- Four push keys for the front of a servo drive, pressed by operators with dirty or gloved hands.
- The board behind is at mains potential, so the part must also be an unbroken barrier at the keys.
- Datum: the front face of the drive's cover is z = 0, outward positive.
- Cover: 2.4 thick, with four openings 13.6 square at 15.3 pitch in a row. A film 0.5 thick lies on its face round the keys.
- Display board: its surface is at z = -11. Each key has a switch in line with its centre, whose button top is at z = -6.
- Only the cover and the board are there to hold the part.
- 5,000 a year.

Separate hard keys would leave gaps round each one, with a live board behind. I join all four on one silicone mat, so there is no way through, and the mat is also their spring.

The mat is 64.9 by 19 and 0.8 thick, and lies against the inside of the cover. A rim 1.6 thick runs round it and stands on the board at z = -11, so the two neighbours trap the pad without glue or screws.

The keys are 13 square, which leaves 0.3 all round in their openings. They rise 1 mm above the cover, with a crown of another 0.4, so a gloved finger finds them above the film.

Under each key a stud, 4 across at its tip, ends at z = -5.6. The 0.4 left to the switch keeps it from being pressed by tolerance alone. The pad is pressed hot from a weighed charge, and its sides lean by 1 degree.

CAD program (build123d, mm):

```python
"""Key pad. Four keys on a thin mat, whose rim stands on the display board."""

import math
from build123d import *

CUT = Mode.SUBTRACT
UP = (Align.CENTER, Align.CENTER, Align.MIN)
DRAFT, CORE_DRAFT = 1.5, 3  # angles taken where a call gives none: here only the studs, which lean by 3


def lean(depth, angle=DRAFT):
    return depth * math.tan(math.radians(angle))


WALL = 2.4
KEY_W, KEY_PITCH, KEY_ROW = 13, 15.3, 231.5
KEYS = [(47 + KEY_PITCH * k, KEY_ROW) for k in range(4)]
DISPLAY_DEPTH = 11


def cones(face, points, d, height, angle=CORE_DRAFT, mode=Mode.ADD):
    """Drafted bosses or core pins, d across at the tip, that rise from a plane."""
    with Locations(face), Locations(*points):
        Cone(d / 2 + lean(height, angle), d / 2, height, align=UP, mode=mode)


def drafted(x0, x1, y0, y1, z0, z1, angle, mode=Mode.ADD, radius=0):
    """A prism with the given outline at z0 that narrows toward z1."""
    with BuildSketch(level(z0)) as outline:
        with Locations(((x0 + x1) / 2, (y0 + y1) / 2)):
            RectangleRounded(x1 - x0, y1 - y0, radius) if radius else Rectangle(x1 - x0, y1 - y0)
    extrude(outline.sketch, abs(z1 - z0), dir=(0, 0, math.copysign(1, z1 - z0)), taper=angle, mode=mode)


def level(z):
    return Plane.XY.offset(z)


def underside(z):
    """A plane at z that looks down; its points are (x, -y)."""
    return Plane((0, 0, z), (1, 0, 0), (0, 0, -1))


def flipped(points):
    return [(x, -y) for x, y in points]


KEY_MIDDLE, KEY_TOP, SWITCH_H, KEY_PLAY = ((KEYS[0][0] + KEYS[-1][0]) / 2, KEY_ROW), 1, 5, 0.4
MAT = (3 * KEY_PITCH + KEY_W + 6, KEY_W + 6)

(x, y), (width, height) = KEY_MIDDLE, MAT
with BuildPart() as pad:
    drafted(x - width / 2, x + width / 2, y - height / 2, y + height / 2, -DISPLAY_DEPTH, -WALL, 1, radius=2)
    drafted(x - width / 2 + 1.6, x + width / 2 - 1.6, y - height / 2 + 1.6, y + height / 2 - 1.6, -DISPLAY_DEPTH, -WALL - 0.8, 1, CUT, 1)
    for u, v in KEYS:
        drafted(u - KEY_W / 2, u + KEY_W / 2, v - KEY_W / 2, v + KEY_W / 2, -WALL, KEY_TOP, 1, radius=1)
    cones(level(KEY_TOP), KEYS, KEY_W - 4, 0.4, 70)
    cones(underside(-WALL - 0.8), flipped(KEYS), 4, DISPLAY_DEPTH - SWITCH_H - KEY_PLAY - WALL - 0.8)

result = pad.part
```
